Where a robot's lower arm is screwed to its shoulder, the casting forms an open cup. The cover hides the ring of screws in it and keeps hands and dirt out.

What is given, from the cup's axis:
- The cup's wall is raw casting, about Ø218 mm at the level of the cover.
- Three bosses, Ø18 with flat tops in one plane, carry M5 threads on a Ø176 circle, at 30°, 150° and 270° from the line across the arm.
- The cover comes off whenever the shoulder screws are checked.
- It moves with the arm and carries nothing, but may be knocked or leaned on.
- The hall is dry and dusty. No sealing is required.
- 200 are needed a year.

A flat disc is enough, since the three bosses already lie in one plane. I cut it by laser from 3 mm 5052 aluminium and powder-coat it. That weighs under 0.3 kg on a moving arm, and the screws stand only 152 mm apart, so the sheet is well supported against a knock.

The diameter is 208 mm. It leaves 5 mm all round to the raw wall, which takes up the casting's variation and the coating, and still covers the bosses fully. Three Ø5.5 holes on the Ø176 circle take the M5 screws. There is no rim, fold or gasket, because the cover only has to guard what lies behind it.

The model, in CadQuery:

```python
"""Shoulder cover."""

import math
import cadquery as cq

CLEAR = {3: 3.4, 4: 4.5, 5: 5.5, 6: 6.6, 8: 9, 10: 11, 12: 13.5, 16: 17}


def ring(pcd, angles):
    """Points on a bolt circle at the listed angles."""
    return [(pcd / 2 * math.cos(math.radians(a)), pcd / 2 * math.sin(math.radians(a))) for a in angles]


LOW_COVER = (208, 176)
COVER_ANGLES = (30, 150, 270)
COVER_T = 3


def round_cover(d, pcd, angles):
    return (
        cq.Workplane("XY")
        .circle(d / 2)
        .extrude(COVER_T)
        .faces(">Z")
        .workplane(origin=(0, 0, COVER_T))
        .pushPoints(ring(pcd, angles))
        .hole(CLEAR[5])
    )


result = round_cover(*LOW_COVER, COVER_ANGLES)
```
